Hirers open this lid before every flight to reach a drone's battery and camera. x is from the centre line, y forward, z up from the chord plane, in mm.
- It lies on a flat ledge at z = 40, in a recess with curved sides: half width 37 at y = 107, 66 at y = 305, 35 at y = 511; corner radius 30.
- The opening inside the ledge runs from y = 129 to 490, up to 59 either side.
- The ledge holds 8 x 2 magnets at (±21, 120) and (±12, 500), about 8 N a pair.
- The outside continues the body's crown, 78 high at y = 285.
- Leads below reach z = 43.
- Cooling air must enter and leave through it.
- A 22 wide finger scoop in the body ends at its aft edge.
- Suction is up to 21 N at 100 km/h.
- 1,000 a year, from two-part tools without side cores.

Four magnet pairs give 32 N against 21 N of suction, so the lid needs no latch and still peels off by hand. I mould it in bead foam, about 20 mm thick at the crown, which leaves the leads their room.

A rim 5 mm deep drops into the opening with 0.3 mm of play and takes the sideways loads, so the magnets only hold it down. At the aft edge a pocket 12 mm high lets a fingertip reach under.

Air enters through a flush triangular duct that widens aft to 52 mm and sinks to a throat 9 mm high. Two smaller ducts further forward let it out, with floors that rise aft so the air leaves along the skin. Their mouths are cut where the upper and lower mould halves shut on each other. That makes through passages without a side core.

The model, in CadQuery:

```python
"""Hatch."""

import math
import cadquery as cq

DRAFT = 2  # degrees, on pockets in foam
GLUE = 0.1  # bond line
TAIL_Y, NOSE_SEAM, NOSE_Y = 30, 522, 571
POD_WIDEST_Y = 285
TAIL_R = 41
POD = [(95, 2.1, 1.8), (78, 2.5, 1.7)]  # half width and height above the chord plane; each with the exponents of its line fore and aft
POD_FULLNESS = 2.2  # of the widest section
POD_STATIONS = 13
HATCH, HATCH_CORNER = [(37, 107), (66, 305), (35, 511)], 30  # the arc of its right side
HATCH_OPENING = [(35, 129), (45, 171), (55, 225), (59, 262), (59, 320), (53, 400), (36, 490)]
HATCH_LEDGE, HATCH_RIM, HATCH_RIM_W, HATCH_WALL, HATCH_PLAY = 40, 5, 8, 20, 0.3
MAGNET_D, MAGNET_T, MAGNETS = 8, 2, [(-21, 120), (21, 120), (-12, 500), (12, 500)]  # about 8 N a pair
SCOOP = (22, 20)
SCOOP_LIP = 12
INLET, INLET_RAMP = [(-26, 157), (26, 157), (1, 246), (-1, 246)], ((246, 75), (157, 53))  # outline; y, z of the ramp
INLET_THROAT = 9  # height of the opening under its lip
VENT, VENT_RAMP = [(11, 303), (35, 313), (37, 353), (16, 370)], ((300, 73), (372, 60))  # the right one
VENT_MOUTH = [(15, 358), (36.5, 342), (37, 353), (16, 370)]


def pod_stations(y0, y1, count):
    """Stations that close up toward both ends of the pod, where it curves most."""
    reach = NOSE_Y - POD_WIDEST_Y
    first, last = (math.asin((y - POD_WIDEST_Y) / reach) for y in (y0, y1))
    return [POD_WIDEST_Y + reach * math.sin(first + (last - first) * k / (count - 1)) for k in range(count)]


def pod_section(y, grow=0):
    """The upper outline of the pod's section at y, shut by a straight line."""
    ahead = y > POD_WIDEST_Y
    s = (y - POD_WIDEST_Y) / ((NOSE_Y if ahead else TAIL_Y) - POD_WIDEST_Y)
    half, high = (
        size * math.sqrt(1 - s ** fore if ahead else 1 - (1 - (TAIL_R / size) ** 2) * s ** aft) + grow
        for size, fore, aft in POD
    )
    full = 2 + (POD_FULLNESS - 2) * (1 - s ** 4)
    step = math.pi / 12
    points = []
    for k in range(13):
        c, s = math.cos(k * step), abs(math.sin(k * step))
        r = (abs(c) ** full + s ** full) ** (-1 / full)
        points.append(cq.Vector(half * r * c, y, high * r * s))
    ends = [cq.Vector(0, 0, high * step), cq.Vector(0, 0, -high * step)]
    edge = cq.Edge.makeSpline(points, tangents=ends, parameters=list(range(13)), scale=False)
    return cq.Wire.assembleEdges([edge, cq.Edge.makeLine(edge.endPoint(), edge.startPoint())])


def pod_skin(grow=0):
    """The upper half of the pod, from the motor mount to the nose cap."""
    sections = [pod_section(y, grow) for y in pod_stations(TAIL_Y, NOSE_SEAM, POD_STATIONS)]
    return cq.Workplane(obj=cq.Solid.makeLoft(sections))


def rounded(outline, radius, inset=0):
    """A closed wire with its corners rounded, then drawn in by the inset."""
    face = cq.Face.makeFromWires(outline)
    wire = face.fillet2D(radius, face.Vertices()).outerWire()
    return wire.offset2D(-inset)[0] if inset else wire


def plan(points, radius, z, both_sides=False, inset=0):
    """A level outline with rounded corners; both_sides mirrors a right side to the left."""
    if both_sides:
        points = [*points, *((-x, y) for x, y in points[::-1])]
    outline = cq.Workplane("XY", origin=(0, 0, z)).polyline(points).close().val()
    return rounded(outline, radius, inset)


def hatch_seam(inset=0):
    """Two arcs and two straight ends, on the hatch's ledge."""
    right, left = HATCH, [(-x, y) for x, y in HATCH[::-1]]
    outline = (
        cq.Workplane("XY", origin=(0, 0, HATCH_LEDGE))
        .moveTo(*right[0])
        .threePointArc(right[1], right[2])
        .lineTo(*left[0])
        .threePointArc(left[1], left[2])
        .close()
        .val()
    )
    return rounded(outline, HATCH_CORNER, inset)


def drafted(outline, depth, draft=DRAFT):
    """An outline drawn up (depth > 0) or down, narrowing by the draft; a negative draft widens it."""
    return cq.Workplane(obj=outline).toPending().extrude(depth, taper=draft)


def ramp(outline, floor):
    """A flush duct: its outline, sunk down to a sloping floor."""
    (y0, z0), (y1, z1) = sorted(floor)
    rise = (z1 - z0) / (y1 - y0) * 10
    above = (
        cq.Workplane("YZ")
        .polyline([(y0 - 10, z0 - rise), (y1 + 10, z1 + rise), (y1 + 10, 110), (y0 - 10, 110)])
        .close()
        .extrude(50, both=True)
    )
    return drafted(plan(outline, 0.6, min(z0, z1) - 3), 35, -DRAFT).intersect(above)


# The pod's crown inside the hatch's seam, with the rim that locates it
hatch = (
    pod_skin()
    .intersect(drafted(hatch_seam(HATCH_PLAY), 45, 1))
    .union(drafted(plan(HATCH_OPENING, 12, HATCH_LEDGE, both_sides=True, inset=HATCH_PLAY), -HATCH_RIM))
)

# Formed from below
room = drafted(
    plan(HATCH_OPENING, 12, HATCH_LEDGE - HATCH_RIM - 2, both_sides=True, inset=HATCH_RIM_W), 40
).intersect(pod_skin(-HATCH_WALL))
lip_y, lip_z = INLET_RAMP[1]
throat = (
    cq.Workplane("XY", origin=(0, lip_y - 7, HATCH_LEDGE))
    .sketch()
    .rect(42, 16)
    .vertices()
    .fillet(2)
    .finalize()
    .extrude(lip_z + INLET_THROAT - HATCH_LEDGE, taper=DRAFT)
)
lip = (
    cq.Workplane("XY", origin=(0, HATCH[0][1], HATCH_LEDGE + SCOOP_LIP))
    .sketch()
    .rect(*SCOOP)
    .vertices()
    .fillet(4)
    .finalize()
    .extrude(-SCOOP_LIP - 2, taper=-DRAFT)
)
magnets = (
    cq.Workplane("XY", origin=(0, 0, HATCH_LEDGE + MAGNET_T))
    .pushPoints(MAGNETS)
    .circle(MAGNET_D / 2 + GLUE)
    .extrude(-5, taper=-1)
)
hatch = hatch.cut(room).cut(throat).cut(lip).cut(magnets)

# Formed from above
hatch = hatch.cut(ramp(INLET, INLET_RAMP))
for duct in (ramp(VENT, VENT_RAMP), drafted(plan(VENT_MOUTH, 0.6, HATCH_LEDGE), 45, -DRAFT)):
    hatch = hatch.cut(duct).cut(duct.mirror("YZ"))

result = hatch
```
